A robot's elbow turns between two cheeks. A gear carries it on one side; this part carries it on the other, on a ball bearing, and lets the cables through on the axis.

Heights are along the joint axis from the middle plane, in mm.
- Elbow: a recess, 72 across, with its floor at 49; four M3 threads on a 41 circle; and sixteen open holes, 7.5 across on a 62 circle, which must be closed against coolant.
- Cheek: a 72 bore in line with the joint, from which the part is fitted.
- Bearing: 55 x 72 x 9, from 55 to 64, held on this part by a 1.5 mm snap ring. Only its inner ring, 61 across, may be touched.
- Cables: a grommet for a 30 mm hole in a 5 mm wall.
- Cables cross overhead; stay below 75.
- Load: 1.2 kN radial at the drives' peak torque, with 250° of swing.

200 a year.

Everything here is round and on one axis, so it is turned from C45 steel, with the bearing seat ground to 55.02 mm for a light press fit.

The flange does two jobs. At 71.4 mm across it passes through the cheek's 72 mm bore, and it still covers the sixteen holes, whose outer edges lie on 69.5 mm. Set on sealant, it closes them. The 0.6 mm of play in the recess lets the bearing centre the ring before the screws are tightened, so bearing and gear don't fight each other.

A 59 mm shoulder at 55 mm touches only the bearing's inner ring. The stub ends at 67 mm, with a snap-ring groove behind the bearing and a 3.5 mm wall round a 48 mm bore, which leaves room for the cables to spread. The 5 mm floor has the 30 mm hole for the grommet.

Four M3 screws at 2 N m clamp with 3.3 kN each. Friction holds 4 × 3.3 × 0.15 = 2.0 kN, against 1.2.

CAD program (CadQuery, mm):

```python
"""J3 support ring."""

import cadquery as cq

PRESS = 0.02  # m5, ground, under the bearings' inner rings
RING_AT, BEARING_AT = 49, 55
BEARING = (55, 72, 9)
WEB, BORE = 5, 30
RING_CIRCLE, SCREW_CLEAR = 41, 3.4
RING_FLANGE, RING_WALL, RING_LIP, RING_PLAY = 3.5, 3.5, 3, 0.6  # the play lets the bearing centre the ring before its screws are tightened
SNAP_GROOVE = (1.6, 0.75)
EDGE = 0.4


def support_ring():
    """Hollow stub on the inner link, set on liquid sealant. It carries the bearing between a shoulder and a snap ring; z is measured from the middle plane"""
    bore, d, width = BEARING
    face, web = BEARING_AT + width, RING_AT + WEB
    flange, top = RING_AT + RING_FLANGE, face + RING_LIP

    flange_r = (d - RING_PLAY) / 2
    shoulder_r = (bore + 4) / 2
    seat_r = (bore + PRESS) / 2
    bore_r = BORE / 2
    inner_r = bore / 2 - RING_WALL

    outside = [
        (flange_r - EDGE, RING_AT),
        (flange_r, RING_AT + EDGE),
        (flange_r, flange - EDGE),
        (flange_r - EDGE, flange),
        (shoulder_r, flange),
        (shoulder_r, BEARING_AT - EDGE),
        (shoulder_r - EDGE, BEARING_AT),
        (seat_r, BEARING_AT),
        (seat_r, top - EDGE),
        (seat_r - EDGE, top),
    ]
    inside = [
        (inner_r + EDGE, top),
        (inner_r, top - EDGE),
        (inner_r, web),
        (bore_r + EDGE, web),
        (bore_r, web - EDGE),
        (bore_r, RING_AT + EDGE),
        (bore_r + EDGE, RING_AT),
    ]
    groove = (
        cq.Workplane("XY", origin=(0, 0, face))
        .circle(bore / 2 + 5)
        .circle(bore / 2 - SNAP_GROOVE[1])
        .extrude(SNAP_GROOVE[0])
    )
    screws = (
        cq.Workplane("XY", origin=(0, 0, RING_AT - 1))
        .polarArray(RING_CIRCLE / 2, 45, 360, 4)
        .circle(SCREW_CLEAR / 2)
        .extrude(WEB + 4)
    )
    return (
        cq.Workplane("XZ")
        .polyline(outside + inside)
        .close()
        .revolve(360, (0, 0), (0, 1))
        .cut(groove)
        .cut(screws)
    )


result = support_ring()
```
